A spray cap closes the tip of each arm on a rotary sprinkler and forms its jets.

- The arm is a brass tube, 9.0 mm outside and 6.6 mm inside, with a 0.4 mm chamfer at its end. The last 30 mm is straight and plain. 
- At 2.8 bar the cap passes 4 to 6 L/min, spread as several streams along the tube's axis.
- A screen upstream lets through grains of up to 0.8 mm, which must not lodge in the outlets.
- Pressure reaches 6 bar in test, and the tip may be knocked with 50 N.
- It is used outdoors and must never come off in service.
- 300,000 are needed a year, so pennies count.

At this number, a cup drawn from 0.4 mm brass strip is far cheaper than a turned cap, and brass solders readily to the tube. It is pierced after drawing, so the holes stay round, stress relieved, and chrome plated once it is on the tube.

Five holes of 1.2 mm open 5.7 mm² and pass 5.2 L/min at 2.8 bar, with a coefficient of 0.65. Each is half as wide again as the largest grain. One is central and four lie on a 5.6 mm circle.

These four reach just past the tube's 6.6 mm bore, so the tube stops 0.8 mm short of the floor. The gap feeds them and keeps solder away.

The 9.1 mm bore leaves 0.05 mm a side for solder. The length of 8 mm gives about 180 mm² of joint: 38 N at 6 bar is only 0.2 MPa. The floor's outer corner is rounded to 1.2 mm so that the strip draws without tearing.

CAD program (CadQuery, mm):

```python
"""End cap."""

import cadquery as cq

ARM_ROLL = 35
CAP_L, CAP_T, CAP_R, JET_D, JET_CIRCLE = 8, 0.4, 1.2, 1.2, 5.6
CAP_BORE = 9.1  # leaves a gap for the solder


def cup(r, corner, length):
    """A solid that hangs from z = 0 and is rounded at that end."""
    return cq.Workplane("XY").circle(r).extrude(-length).faces(">Z").edges().fillet(corner)


cap = (
    cup(CAP_BORE / 2 + CAP_T, CAP_R, CAP_L)
    .cut(cup(CAP_BORE / 2, CAP_R - CAP_T, CAP_L).translate((0, 0, -CAP_T)))
    .pushPoints([(0, 0)])
    .hole(JET_D)
    .polarArray(JET_CIRCLE / 2, ARM_ROLL, 360, 4)
    .hole(JET_D)
)

result = cap
```
